Spray nozzles hang on rods under a drone's motor pods, and careless pilots fly them into the crop. Design the piece between pod and rod so that a struck rod swings aside and comes back, with nothing broken.

Datum: the pod's flat underside, a round foot 44 mm across with two M3 threads 14 mm either side of the centre. The rod is a 14 mm tube whose top end hangs 14 mm below the datum. A hose enters a slot in the rod that starts 40 mm down, so keep above that. The nozzle's tip is 217 mm down, and rod and nozzle together weigh about 55 g. The screws tighten on 6 mm spacers, 3 mm long, with a 9 mm washer under each head. Spray mix, sun and rotor vibration are constant. Each drone has four, so we need 480 a year.

The job is to bend and return, so the whole piece is moulded in silicone, which stays soft in the cold and stands sunlight.

It is a 19 mm round stem, 38 mm long, which ends 2 mm above the hose slot. The rod pushes 24 mm deep into a 13.4 mm socket. That stretches the rubber by 4% and makes it grip, and the wall of 2.8 mm leaves an ear clamp something to squeeze. Above the socket the bore narrows to 11 mm, so the rod stops against a step. The short neck between rod and flange is where it bends.

The flange is 40 × 30 mm and 3.5 mm thick, with 6 mm holes for the spacers. Tightened down to 3 mm, it is squeezed 14%: firm, but never crushed by an eager mechanic.

With a flange 22 mm wide and only the two washers, a hard blow could pull it off the pod. The washers lap the rubber by only 1.5 mm, and both sit on the centre line: when the 10.5 mm neck bends 45° across that line, the pressure under them reaches about 0.55 of the rubber's modulus (5680 mm⁴ × 0.785 / 10.5 mm, over a lever of 11 mm and 71 mm² of washer), enough to press the rubber to half its thickness and let it slip out. So the flange is 30 mm wide, and one stainless plate of the same outline clamps it all round the stem. The same bend then presses the rubber with about 0.06 of its modulus (5680 mm⁴ × 0.785 / 9.5 mm of neck below the plate, over a lever of 23 mm and the 318 mm² of plate on the pulled side).

The plate is asked of the designer of the pod's fastenings, in place of the two washers: 1.5 mm thick, with a round-edged 20 mm hole for the stem and two 3.4 mm holes for the screws. M3 × 8 screws still reach 3.5 mm into the pod's threads. The plate goes on over the stem before the ear clamp.

CAD program (FreeCAD, mm):

```python
"""Rod root. Soft, so that a rod that strikes the crop bends aside."""

import FreeCAD as App
import Part
from FreeCAD import Vector

HANGER_SCREWS = [(0, -14), (0, 14)]
ROOT_L, ROOT_D, ROOT_FLANGE, ROOT_FLANGE_T, ROOT_SOCKET, ROOT_GRIP, ROOT_BORE = 38, 19, (40, 30), 3.5, 24, 13.4, 11  # the plate that clamps the flange has the same outline
ROOT_SPACER = (6, 3.2, 3)

# Flange: a slot, long along y
r = ROOT_FLANGE[1] / 2
y = ROOT_FLANGE[0] / 2 - r
outline = Part.Wire([
    Part.LineSegment(Vector(r, -y, 0), Vector(r, y, 0)).toShape(),
    Part.Arc(Vector(r, y, 0), Vector(0, y + r, 0), Vector(-r, y, 0)).toShape(),
    Part.LineSegment(Vector(-r, y, 0), Vector(-r, -y, 0)).toShape(),
    Part.Arc(Vector(-r, -y, 0), Vector(0, -y - r, 0), Vector(r, -y, 0)).toShape(),
])
flange = Part.Face(outline).extrude(Vector(0, 0, -ROOT_FLANGE_T))

bottom = Vector(0, 0, -ROOT_L)
root = flange.fuse(Part.makeCylinder(ROOT_D / 2, ROOT_L, bottom)).removeSplitter()

# Bore right through, and the socket from the bottom end up
root = root.cut(Part.makeCylinder(ROOT_BORE / 2, ROOT_L + 2, bottom - Vector(0, 0, 1)))
root = root.cut(Part.makeCylinder(ROOT_GRIP / 2, ROOT_SOCKET, bottom))

for sx, sy in HANGER_SCREWS:
    root = root.cut(Part.makeCylinder(ROOT_SPACER[0] / 2, ROOT_FLANGE_T + 2, Vector(sx, sy, -ROOT_FLANGE_T - 1)))

result = root
Part.show(result)
```
